In a walking toy, this part makes the two legs swing against each other: as one hip lever's ball rises, the other must fall by as much.

Datum: the axis of a fixed post midway between the legs.

- Post: ABS, 5 mm diameter, with 3.3 mm between its shoulder and the collar of the screw on its end, both 7 mm across.
- Balls: acetal, 5 mm diameter, centred 17.25 mm to each side, in the middle plane of that gap.
- Motion: each ball moves 2.2 mm up and down and 0.2 mm along the post's axis; its distance to the side stays the same.
- Worst load: 18 N on both balls in the same direction, when the toy is held down with its motors running.
- Dry, no later greasing, 100,000 a year.

The balls keep their distance to the side while the part tilts about 7 degrees, so they must be free to slide along it. I give each end an open jaw, 5.2 wide and 4.8 deep. Acetal slides dry on the ABS post. The balls are acetal too, a pair that wears faster and can squeak, but here it slides only a short way and slowly. A flat shape moulds without side actions.

It is 3 thick, which leaves 0.3 of end play on the post, and the bore is 5.2. The arms are 12.2 deep at the middle, so the bore takes less than half of the section.

The jaw's prongs are the weak place. At their root they are about 3.4 deep, and the ball presses 3.3 further out: 18 x 3.3 / (3 x 3.4² / 6) is about 10 MPa, which acetal carries easily. The prongs taper to 1.5 at their tips, and the inner corners are rounded by 1.2.

CAD program (build123d, mm):

```python
"""Rocker."""

import math
from functools import cache
from build123d import *

BOSS_D = 5
LEVER_X = (15.5, 19)
ROCKER_T = 3
ROCKER_BALL_D = 5
LEVER_MID = sum(LEVER_X) / 2


def spot(half, across, up, depth):
    plane, side = half
    return plane.from_local_coords((across, up, side * depth))


def flipped(points):
    return [(-p[0], *p[1:]) for p in points]


def outline(half, points, depth, smooth=False):
    """A closed curve through the points, or a polygon whose third numbers round its corners."""
    corners = [spot(half, *p[:2], depth) for p in points]
    if smooth:
        return Wire([Edge.make_spline(corners, periodic=True)])
    turns = []
    for before, at, after, p in zip(corners[-1:] + corners, corners, corners[1:] + corners[:1], points):
        radius = p[2] if len(p) > 2 else 0
        a, b = (before - at).normalized(), (after - at).normalized()
        angle = math.radians(a.get_angle(b)) / 2
        reach = min(radius / math.tan(angle), 0.48 * (before - at).length, 0.48 * (after - at).length)
        sag = reach * (1 - math.sin(angle)) / math.cos(angle) if radius else 0
        turns.append((at + a * reach, at + (a + b).normalized() * sag, at + b * reach) if radius else (at,))
    arcs = [[Edge.make_three_point_arc(*t)] if len(t) > 1 else [] for t in turns]
    return Wire([e for arc, t, u in zip(arcs, turns, turns[1:] + turns[:1]) for e in (*arc, Edge.make_line(t[-1], u[0]))])


@cache
def make_rocker():
    """Stands on the plane z = 0, with the post's axis along z; the balls' plane is at half its thickness."""
    slot, tip = ROCKER_BALL_D / 2 + 0.1, LEVER_MID + 1.5
    arm = [(LEVER_MID - 3.5, slot + 3.5, 4), (tip, slot + 1.5, 1), (tip, slot, 0.3), (LEVER_MID - 3.3, slot, 1.2)]
    points = arm + [(x, -y, r) for x, y, r in arm[::-1]]
    with BuildPart() as rocker:
        with BuildSketch():
            add(Face(outline((Plane.XY, 1), points + flipped(points[::-1]), 0)))
            Circle((BOSS_D + 0.2) / 2, mode=Mode.SUBTRACT)
        extrude(amount=ROCKER_T, dir=(0, 0, 1))
    return rocker.part


result = make_rocker()
```
